A small catamaran test boat has a heavy drive near its stern and needs extra lift between its floats, close to that drive. Five are needed a year. Measure x from the centre line, y forward from the drive's vertical rod, and z from the deck's underside.

- Give at least 1.1 kg of net lift when fully under water, with its middle as far aft as the room allows.
- Fix to the flat aluminium deck, which runs from y = 200 to 415.
- Stay between two channel walls with inner faces at x = ±44, and ahead of a round flange of 33 mm radius about the rod.
- Clear two rails whose legs hang 20 mm down at x = ±42. At y = 96, z = −12, screw ends reach in to x = ±38.8.
- Reach no lower than z = −70.
- Let water pass smoothly under the front towards the stern.
- Keep its lift if it is dented or cut.

Lift that survives a cut means a solid closed-cell body, so I mill the block from rigid foam of 0.15 g/cm³. No mould or skin is needed.

It is 80 mm wide, 295 long and 70 deep, and starts at y = 35, 2 mm ahead of the flange. After its cuts it holds about 1.48 litres and weighs 0.22 kg, so the net lift is 1.25 kg. The first 165 mm lie aft of the deck, where the lift is wanted. The other 130 mm give a flat face to glue under the deck.

Along both upper edges a rebate 3 mm deep and 22 mm high brings the side in to x = ±37. That clears the screw ends by 1.8 mm. It runs the full length, so it is one straight cut.

The underside is flat for 175 mm and then rises in an arc of 180 mm radius. The nose ends 46 mm above the bottom, so water meets a slope and not a 70 mm wall.

The part in build123d (millimetres):

```python
"""Centre block. The origin is the middle of its after bottom edge, at y = 35, z = -70 in the brief."""

from build123d import *

SIDES = (1, -1)  # starboard, port
HULL_H = 70
BLOCK_W = 80
BLOCK_L, BLOCK_RAKE_FROM, BLOCK_RAKE_R = 295, 175, 180  # raked nose under the deck
BLOCK_REBATE = (3, 22)  # clears the screw ends


def rake(start, radius):
    """What is cut from under a keel that rises in an arc."""
    with BuildSketch(Plane.YZ) as waste:
        with Locations((start, 0)):
            Rectangle(radius, radius / 2, align=Align.MIN)
        with Locations((start, radius)):
            Circle(radius, mode=Mode.SUBTRACT)
    return waste.sketch


with BuildPart() as block:
    Box(BLOCK_W, BLOCK_L, HULL_H, align=(Align.CENTER, Align.MIN, Align.MIN))
    with Locations(*[(side * BLOCK_W / 2, BLOCK_L / 2, HULL_H) for side in SIDES]):
        Box(2 * BLOCK_REBATE[0], BLOCK_L, 2 * BLOCK_REBATE[1], mode=Mode.SUBTRACT)
    extrude(rake(BLOCK_RAKE_FROM, BLOCK_RAKE_R), BLOCK_W, both=True, mode=Mode.SUBTRACT)

result = block.part
```
